Design the coil former for a small 100 kHz power transformer that lies on a circuit board. Datum: centre of the core's middle leg, y along the leg, z away from the board.
- Core: two E-shaped halves. Middle leg up to 7.5 mm square; window at least 17.5 mm wide and 17.4 mm long; core up to 7.5 mm thick in z.
- Coil: foil 14 mm wide, building up 3.5 mm on all sides and 1 mm more toward the board.
- Copper strips up to 4 mm wide leave the coil on the board's side, centred on x = ±3.2, toward both pin rows.
- Eight pins, 1 mm in diameter and 8 mm long, enter the board: at x = ±2.54 and ±7.62 on y = -12.7, and at x = ±2.54 and ±5.08 on y = 12.7. They pass the 1.6 mm board by 1.6 mm.
- The strips are soldered to the pins; the coil may reach 95 °C.
- Height over the board: 18.4 mm at most.
- 120,000 a year.

Soldering next to the plastic and a 95 °C coil point to glass-filled PBT, moulded over the pins. The bore is 7.7 mm square at the middle and widens 0.6° a side toward both ends, so two slides can meet in it.

The tube wall is 0.95 mm at the middle. Flanges 17.2 mm wide and 17.2 mm apart over their outer faces fit the smallest window and leave 15.2 mm for the foil. They reach 8.4 mm above the axis and 9.6 mm below, because the coil is deeper there, and their lower edges stand on the board. That makes 18 mm in height.

Two slots, 4.2 mm wide, let the strips out through each flange. Beyond the flanges, rails 19 mm wide hold each pin over 2.2 mm of its length. Their tops lie 4.1 mm below the axis, clear of the thickest core at 3.75 mm. Their undersides stay 2.6 mm off the board, which leaves room to solder the strips round the pins.

The part in FreeCAD (millimetres):

```python
"""Bobbin."""

import math

import FreeCAD as App
import Part
from FreeCAD import Vector

FINE_DRAFT = 0.6
BORE, TUBE_T, TUBE_R, BOBBIN_L, FLANGE_W, FLANGE_T = 7.7, 0.95, 0.8, 17.2, 17.2, 1
FLANGE_TOP, FLANGE_FOOT = 8.4, 9.6  # from the axis; the coil is deeper on the board's side, where its tails lie
RAIL_L, RAIL_END, RAIL_TOP, RAIL_DROP = 19, 14.5, -4.1, 7
SLOT_X, SLOT_W, SLOT_END = 3.2, 4.2, 11.3  # slots for the windings' tails
PIN_D, PIN_L, PIN_CHAMFER, PIN_IN, PIN_GRID, PIN_ROWS = 1, 8, 0.15, 2.2, 2.54, 25.4
COIL_L = BOBBIN_L - 2 * FLANGE_T
TUBE = BORE + 2 * TUBE_T
BATTERY_PINS, BUS_PINS = ([k * PIN_GRID for k in (-end, -1, 1, end)] for end in (3, 2))  # unlike rows: it enters the board one way only
PINS = [*((x, -PIN_ROWS / 2) for x in BATTERY_PINS), *((x, PIN_ROWS / 2) for x in BUS_PINS)]
PIN_SEATS = [Vector(x, y, PIN_IN - RAIL_DROP) for x, y in PINS]


def drafted_block(width, length, height, draft, center=Vector(0, 0, 0)):
    """Stands on center, or hangs from it if height is negative; narrows away from it by the draft."""
    wires = []
    for z in (0, height):
        inset = abs(z) * math.tan(math.radians(draft))
        x, y = width / 2 - inset, length / 2 - inset
        corners = [Vector(-x, -y, z), Vector(x, -y, z), Vector(x, y, z), Vector(-x, y, z)]
        wires.append(Part.makePolygon([center + c for c in corners + corners[:1]]))
    return Part.makeLoft(wires, True, True)


def bobbin_bore():
    """Widens from the middle to both ends, for the mould's two slides."""
    front, back = (drafted_block(BORE, BORE, end, -FINE_DRAFT) for end in (RAIL_END, -RAIL_END))
    bore = front.fuse(back).removeSplitter()
    return bore.rotated(Vector(0, 0, 0), Vector(1, 0, 0), 90)


def bobbin_form():
    """About the core's middle leg, which lies along y; the flanges' lower edges stand on the board."""
    upper, lower = (drafted_block(TUBE, COIL_L + FLANGE_T, height, FINE_DRAFT) for height in (TUBE / 2, -TUBE / 2))
    tube = upper.fuse(lower).removeSplitter()
    long_edges = [e for e in tube.Edges if abs(e.CenterOfMass.z) > 1 and abs(e.CenterOfMass.y) < 1]
    tube = tube.makeFillet(TUBE_R, long_edges)

    blocks = []
    for side in (-1, 1):
        flange_center = Vector(0, side * (BOBBIN_L - FLANGE_T) / 2, 0)
        for height in (FLANGE_TOP, -FLANGE_FOOT):
            blocks.append(drafted_block(FLANGE_W, FLANGE_T, height, FINE_DRAFT, flange_center))
        rail_center = Vector(0, side * (RAIL_END + BOBBIN_L / 2 - FLANGE_T / 2) / 2, RAIL_TOP)
        rail_w = RAIL_END - BOBBIN_L / 2 + FLANGE_T / 2
        blocks.append(drafted_block(RAIL_L, rail_w, -RAIL_TOP - RAIL_DROP, FINE_DRAFT, rail_center))
    bobbin = tube.multiFuse(blocks).removeSplitter()

    bobbin = bobbin.cut(bobbin_bore())
    for x in (-SLOT_X, SLOT_X):
        slot_center = Vector(x, 0, -TUBE / 2 - 0.2)
        bobbin = bobbin.cut(drafted_block(SLOT_W, 2 * SLOT_END, -FLANGE_FOOT, -FINE_DRAFT, slot_center))
    return bobbin


def make_pin():
    pin = Part.makeCylinder(PIN_D / 2, PIN_L, Vector(0, 0, -PIN_L))
    return pin.makeChamfer(PIN_CHAMFER, [e for e in pin.Edges if isinstance(e.Curve, Part.Circle)])


bobbin = bobbin_form()
pin = make_pin()
for seat in PIN_SEATS:
    bobbin = bobbin.cut(pin.translated(seat))

result = bobbin
Part.show(result)
```
